An upper arm turns ±25° about a fixed stub, driven by a servo whose pinion runs round a gear on that stub. You have the gear. Ten a year.

Take the stub's lower end as the datum. It has a 7.8 mm spigot, 3.5 long, and two M4 screws that come down through it 7.5 mm to each side of the axis, ending 9.5 mm below the datum. The inner ring of a ball bearing, 25 to 28.8 mm in diameter, is flush with the datum; the gear must keep it on the stub without touching the outer ring.

The steel pinion has 14 teeth of module 0.8 at 20°, 24 mm from the axis, and covers 0.6 to 9 mm below the datum. The joint sees 3.3 N m in use and 10 N m at stall. The gear goes in sideways through a window 40 mm wide and 12 high, before the stub is put in from above.

Centres of 24 mm and module 0.8 make 60 teeth in all, so the gear has 46 and the joint gains 3.3:1. Over its tips it is 38.4 mm, which passes the 40 mm window.

Strength decides the material. At stall the teeth carry 10 / 0.0184 = 543 N. On 8 mm of face, with a form factor of 0.4, that is 543 / (8 × 0.8 × 0.4) = 212 MPa at the root. Printed nylon would break; 7075-T6 aluminium yields at more than twice that and is light. I turn the blank and hob it all round, which is simpler than cutting a sector.

A hub of 28 mm stands 1 mm above the teeth. It bears on the stub and the inner ring, and keeps the teeth off the outer one. The 8 mm bore centres on the spigot. Both M4 holes are tapped right through the 9 mm height, so no nuts are needed underneath, where there is little room.

The part in CadQuery (millimetres):

```python
"""Twist gear. z = 0 is its lower face; the datum, the stub's lower end, lies at z = 9, on top of the hub."""

import math
import cadquery as cq


def cos(degrees):
    return math.cos(math.radians(degrees))


def sin(degrees):
    return math.sin(math.radians(degrees))


def polar(r, degrees):
    return (r * cos(degrees), r * sin(degrees))


def both(half):
    return (-half, half)


STUB_SCREWS = [(x, 0) for x in both(7.5)]
STUB_Z = (-35, -71)
TWIST_GEAR_Z = -80
TWIST_MODULE = 0.8
TWIST_TEETH = (14, 46)
TWIST_FACE, TWIST_BACKLASH, TWIST_BORE, TWIST_HUB = 8, 0.1, 8, (28, STUB_Z[1] - TWIST_GEAR_Z)
LEAD = 0.5


def teeth(module, count, backlash):
    """The outline of an involute gear of 20 degrees with a tooth on +y. Its root circle must lie outside the base circle."""
    pitch = module * count / 2
    base, root, tip = pitch * cos(20), pitch - 1.25 * module, pitch + module

    def involute(r):
        return math.degrees(math.sqrt((r / base) ** 2 - 1) - math.acos(base / r))

    def half(r):
        return 90 / count - math.degrees(backlash / 2 / pitch) + involute(pitch) - involute(r)

    step = 360 / count
    flank = (root + tip) / 2
    outline = cq.Workplane("XY").moveTo(*polar(root, 90 - half(root)))
    for k in range(count):
        middle = 90 + k * step
        outline = (
            outline
            .threePointArc(polar(flank, middle - half(flank)), polar(tip, middle - half(tip)))
            .threePointArc(polar(tip, middle), polar(tip, middle + half(tip)))
            .threePointArc(polar(flank, middle + half(flank)), polar(root, middle + half(root)))
            .threePointArc(polar(root, middle + step / 2), polar(root, middle + step - half(root)))
        )
    return outline.close()


hub = cq.Workplane("XY").circle(TWIST_HUB[0] / 2).extrude(TWIST_HUB[1])

result = (
    teeth(TWIST_MODULE, TWIST_TEETH[1], TWIST_BACKLASH)
    .extrude(TWIST_FACE)
    .union(hub)
    .faces(">Z")
    .workplane(origin=(0, 0, TWIST_HUB[1]))
    .cskHole(TWIST_BORE, TWIST_BORE + 2 * LEAD, 90)
    .pushPoints(STUB_SCREWS)
    .hole(4)
)
```
